- Closes the cored front of a phenolic hand knob, so that spills and dirt stay out and the metal core is hidden.
- Datum: the knob's front face. In it is a round recess, 32.2 mm across and 1.0 mm deep, then a bore of 28 mm down to 4.0 mm, where a ledge narrows the pocket.
- Must centre itself when pushed in by hand and stay in for good.
- Only finger pressure and wiping load it.
- Visible from the front: no marks of its making there, no sharp edge.
- The knob belongs to a jack used under hot plates, up to 130 °C at the deck; cleaned with water and 70% ethanol.
- Quantity: 2,000 a year.

This is a cover with a clean face, so a small injection mould suits it. Glass-filled PBT keeps its shape near the hot plate and stands water and ethanol.

The disc is 32 mm across, 0.1 mm clear of the recess all round, and 1.5 mm thick, so it stands 0.5 mm proud. A 0.5 mm radius rounds just that proud edge. The gate sits on the lower part of the rim, which sinks into the knob and hides the mark.

A ring behind the disc centres it in the 28 mm bore, also with 0.1 mm all round. It is 2.5 mm long and ends 0.5 mm short of the ledge, so the disc seats first and heat-resistant epoxy has somewhere to go. Its wall is 0.8 mm, about half the disc's thickness. A 1.2 mm wall would be 80% of it, too much for a clean face: a ring of sink would be likely to show at the front. The inner root has a 0.5 mm radius; the outer root stays sharp so that the disc lies flat.

The part in OpenSCAD (millimetres):

```openscad
// Knob cap, visible face up. z = 0 is the disc's underside,
// which seats 1.0 mm below the knob's front face.

$fn = 96;

POCKET_D = 28;
CAP_D = 32;
CAP_T = 1.5;
CAP_R = 0.5;
CAP_PLAY = 0.1;
SKIRT_WALL = 0.8;  // about half of CAP_T, against sink at the front
SKIRT_H = 2.5;

skirt_r = POCKET_D / 2 - CAP_PLAY;
skirt_inner_r = skirt_r - SKIRT_WALL;

// Points of an arc about c, from angle a0 to a1
function arc(c, r, a0, a1, n = 16) =
    [for (i = [0 : n]) let (a = a0 + (a1 - a0) * i / n)
        c + r * [cos(a), sin(a)]];

rotate_extrude()
    polygon(concat(
        [[0, 0]],
        // fillet between the underside and the skirt's inner wall
        arc([skirt_inner_r - CAP_R, -CAP_R], CAP_R, 90, 0),
        [
            [skirt_inner_r, -SKIRT_H],
            [skirt_r, -SKIRT_H],
            [skirt_r, 0],
            [CAP_D / 2, 0]
        ],
        // rounded top edge
        arc([CAP_D / 2 - CAP_R, CAP_T - CAP_R], CAP_R, 0, 90),
        [[0, CAP_T]]
    ));
```
